Four rods hold an air cylinder together, and we need their design. Measure from the rear face of the front cap.

The front cap is 12 mm thick, with M5 threads right through. Behind it comes the barrel, 144.5 mm long, and then the rear cap. All three are aluminium. Each rod lies in an open outside corner of the barrel, rounded to a 3.3 mm radius about the rod's axis. From the rear, an M4 × 12 screw passes through 6.5 mm of cap and pulls on the rod; tightening it must clamp the barrel. The rods are fitted first, and the barrel is slid in between them.

At 7 bar the air acts on an oval of 3,107 mm² and drives the caps apart with 2,175 N, so 544 N a rod. The cylinder stands in clean indoor air and is baked at 200 °C. Four per valve makes 4,000 a year.

A slim rod with a thread at each end can be turned straight from bar. I chose aluminium 6061-T6 because it grows with the barrel in the bake, turns well and needs no coating in clean indoor air.

The rod is 6 mm across, which leaves 0.3 mm to the barrel's rounded corner. Its front end is an M5 stud 9 mm long, so it stays within the 12 mm cap, and the shoulder behind it seats on the cap's face. The rear end is drilled 12 mm deep for the M4 screw.

From shoulder to rear end it measures 144.2 mm, 0.3 mm less than the barrel. If it were longer than the barrel, the screw would pull the rear cap onto the rod and leave the barrel loose.

Two flats, 5 mm apart, take a spanner to tighten the stud before the barrel goes in. After that, a flat that faces the barrel has only 0.8 mm beside it, too little for a spanner's jaw. The screw needs no hold as it is tightened, for it turns the same way as the stud. Set the stud in high-temperature thread locker, so that it stays in when the screw is undone, and tighten it to only 0.3 Nm, since its own pull loads the relief behind its thread. The locker also keeps the bare aluminium threads from galling, and the screw gets anti-seize.

The weakest section is the 3.9 mm relief behind the stud's thread. The air load gives 544/11.9 = 46 MPa there, before the screw's own tightening. At 0.6 Nm the screw pulls with about 1,000 N, which keeps the barrel clamped against the air's 544 N and puts 84 MPa on the relief. The stud's own 0.3 Nm pulls there with only about 400 N, and the screw's pull takes that off the shoulder instead of adding to it. The stiff barrel takes up nearly all of the air load, so that adds little. The screw reaches 5.2 mm into the rod, 1.3 times its diameter, which is enough for this pull in aluminium.

The bake rules out stainless steel. From 20 to 200 °C the aluminium barrel grows 144.5 × 180 × 6.2 × 10⁻⁶ = 0.16 mm more than a rod of 303. If the rod alone stretched to follow, it would pull with 6,100 N. Even if the screw, the caps and the barrel took up half of that growth, 3,050 N would put 256 MPa on the relief, and annealed 303 yields at about 240 MPa. Such rods would stretch for good and leave the barrel loose, unless someone slackened the screws before each bake.

The aluminium rod grows as much as the barrel, so the screws stay tight. Only a steel screw grows less than the 6.5 mm of cap under its head, by under 0.01 mm, which adds some 100 N. With the air off, that makes 1,100/11.9 = 92 MPa on the relief, and 6061-T6 still yields at about 100 MPa after long baking at 200 °C.

That is close, and hot aluminium creeps. The screw stretches the rod by 0.07 mm, and if creep took 0.03 mm of that, the clamp would fall to the air's 544 N. So tighten the four M4 screws to 0.6 Nm again, with the valve cold, after the first bake and at each service. The valve's instructions must say so.

The part in CadQuery (millimetres):

```python
"""Tie rod. z = 0 is the shoulder on the front cap."""

import cadquery as cq

PLAY = 0.3
BARREL_L = 144.5
TIE_D = 6  # of aluminium, to grow with the barrel in the bake
TIE_FLATS = 5
TIE_FLAT_AT = 22
TIE_FLAT_L = 10
TIE_L = BARREL_L - PLAY  # short of the rear cap, so that the screws clamp the barrel
TIE_STUD = [(1.9, 9), (2.5, 8.4), (2.5, 2), (1.95, 2), (1.95, 0), (TIE_D / 2, 0)]  # M5


def turned(*outline):
    """A half section revolved about z."""
    return cq.Workplane("XZ").polyline(outline).close().revolve(360, (0, 0, 0), (0, 1, 0))


flats = (
    cq.Workplane("XY", origin=(0, 0, -TIE_FLAT_AT))
    .rarray(1, TIE_FLATS + 2, 1, 2)
    .box(TIE_D, 2, TIE_FLAT_L)
)

result = (
    turned((0, TIE_STUD[0][1]), *TIE_STUD, (TIE_D / 2, -TIE_L), (0, -TIE_L))
    .faces("<Z")
    .workplane(origin=(0, 0, -TIE_L))
    .hole(2 * 2, 12)
    .cut(flats)
)
```
